On a keychain, the key ring must be able to spin without twisting the clasp it hangs from. This part links the two.

Datum: end face of the clasp's 5.0 mm shoulder; x toward the keys, along the stem.
- Stem: 3.2 mm across, from x = 0 to 3.1.
- Head, cast in one with the stem: 4.5 mm across, from x = 3.1 to 4.4. The part has to get past it, then never come off.
- Free turning through 360°, with 0.2 to 0.5 mm of end play.
- Key ring: 25.4 mm outside, two turns of 1.6 mm wire stacked 3.2 mm high, wound through this part and free to run round.
- Pull: 50 N along x.
- Sweat, rain, rubbing by keys; brass-toned finish.
- 200,000 a year.

Since the head cannot come off, the part has to close behind it. It is a zinc die casting: a U-shaped loop on a round collar. The collar is cast with a 4.7 mm bore, slipped over the 4.5 mm head and swaged to 3.5 mm, then plated together with the clasp. The drawn shape is the closed one.

Closed, the collar overlaps the head by 0.5 mm a side and leaves 0.3 mm of play on the stem. Its 2.7 mm length in the 3.1 mm gap gives 0.4 mm of end play, some of which the plating takes up.

The loop reaches 11.7 mm from the collar's front face. That leaves at least 5.9 mm between head and bow for the 3.2 mm ring. Its bar is 1.4 × 1.7 mm with 0.5 mm rounded edges. Taken as a closed ring, the bow bends under 50 × 4.6 / π = 73 N mm, about 160 MPa, below the zinc's yield of about 220.

The model, in OpenSCAD:

```openscad
/*
Swivel eye. As swaged; the casting has a wider collar, which holds the legs further apart.

Origin on the collar's front face, loop toward +x. With the collar pulled against the head,
this face lies at x = +0.4 mm from the brief's datum, the shoulder's end face.
*/

$fn = 96;
eps = 0.01;

DRAFT = 2;  // die-cast walls
CORE_DRAFT = 1;  // slides and pins
BORE_D = 3.5;  // the eye's bore as swaged
// length, radius of the bow, and each leg to the axis
EYE_L = 11.7;
EYE_R = 5.3;
EYE_SPLAY = 3;
EYE_BAR = 1.4;
EYE_T = 1.7;
EYE_EDGE = 0.5;
EYE_CORNER = 0.7;
EYE_ROOT = 0.3;
COLLAR_D = 6.4;
COLLAR_L = 2.7;
COLLAR_EDGE = 0.4;
COLLAR_PROUD = 0.1;

// The eye's wall from mid-plane to top face, as [depth into the bar, z]:
// a drafted flank, then the rounded edge.
edge_steps = 16;
edge_z = EYE_T / 2 - EYE_EDGE;
edge_in = edge_z * tan(DRAFT) + EYE_EDGE / cos(DRAFT);
wall = concat(
    [[0, 0]],
    [for (i = [0 : edge_steps])
        let (a = DRAFT + (90 - DRAFT) * i / edge_steps)
        [edge_in - EYE_EDGE * cos(a), edge_z + EYE_EDGE * sin(a)]]
);

// The collar's bore, drafted toward -x, to reach in front of the collar.
module bore_core(bore, reach) {
    translate([COLLAR_L + eps, 0, 0])
        rotate([0, -90, 0])
            cylinder(
                h = COLLAR_L + reach + eps,
                r1 = bore / 2 - eps * tan(CORE_DRAFT),
                r2 = bore / 2 + (COLLAR_L + reach) * tan(CORE_DRAFT)
            );
}

// A solid of revolution of radius r, its side given as [growth, z] from bottom to top.
module turned(r, side, angle = 360) {
    rotate_extrude(angle = angle)
        polygon(concat(
            [[0, side[0][1]]],
            [for (p = side) [r + p[0], p[1]]],
            [[0, side[len(side) - 1][1]]]
        ));
}

// The bow and its two legs, closed by a straight front with rounded corners.
// The side's growth widens the plan all round.
module eye_plan(front, inset, corner, splay, side) {
    r = EYE_R - inset;
    x = front + corner;
    y = (r - corner) / cos(splay) + (EYE_L - EYE_R - x) * tan(splay);
    hull() {
        translate([EYE_L - EYE_R, 0, 0])
            rotate([0, 0, -90])
                turned(r, side, 180);
        for (s = [-1, 1])
            translate([x, s * y, 0])
                turned(corner, side);
    }
}

bore = BORE_D;
collar_d = COLLAR_D;
splay = EYE_SPLAY;

// Flares from the mid-plane to both faces, in overlapping layers.
module opening() {
    flare = concat([[0, -eps]], wall);
    for (m = [0, 1])
        mirror([0, 0, m])
            for (i = [0 : len(flare) - 2]) {
                top = flare[i + 1];
                eye_plan(COLLAR_L - COLLAR_PROUD, EYE_BAR, EYE_ROOT, splay,
                         [flare[i], top, top + [0, eps]]);
            }
}

module eye() {
    side = concat(
        [for (i = [len(wall) - 1 : -1 : 1]) [-wall[i][0], -wall[i][1]]],
        [for (p = wall) [-p[0], p[1]]]
    );
    difference() {
        eye_plan(COLLAR_PROUD, 0, EYE_CORNER, splay, side);
        opening();
    }
}

module collar() {
    rotate([0, 90, 0])
        rotate_extrude()
            intersection() {
                offset(r = COLLAR_EDGE)
                    offset(delta = -COLLAR_EDGE)
                        translate([-collar_d / 2, 0])
                            square([collar_d, COLLAR_L]);
                square([collar_d, COLLAR_L]);
            }
}

difference() {
    union() {
        eye();
        collar();
    }
    bore_core(bore, 1);
}
```
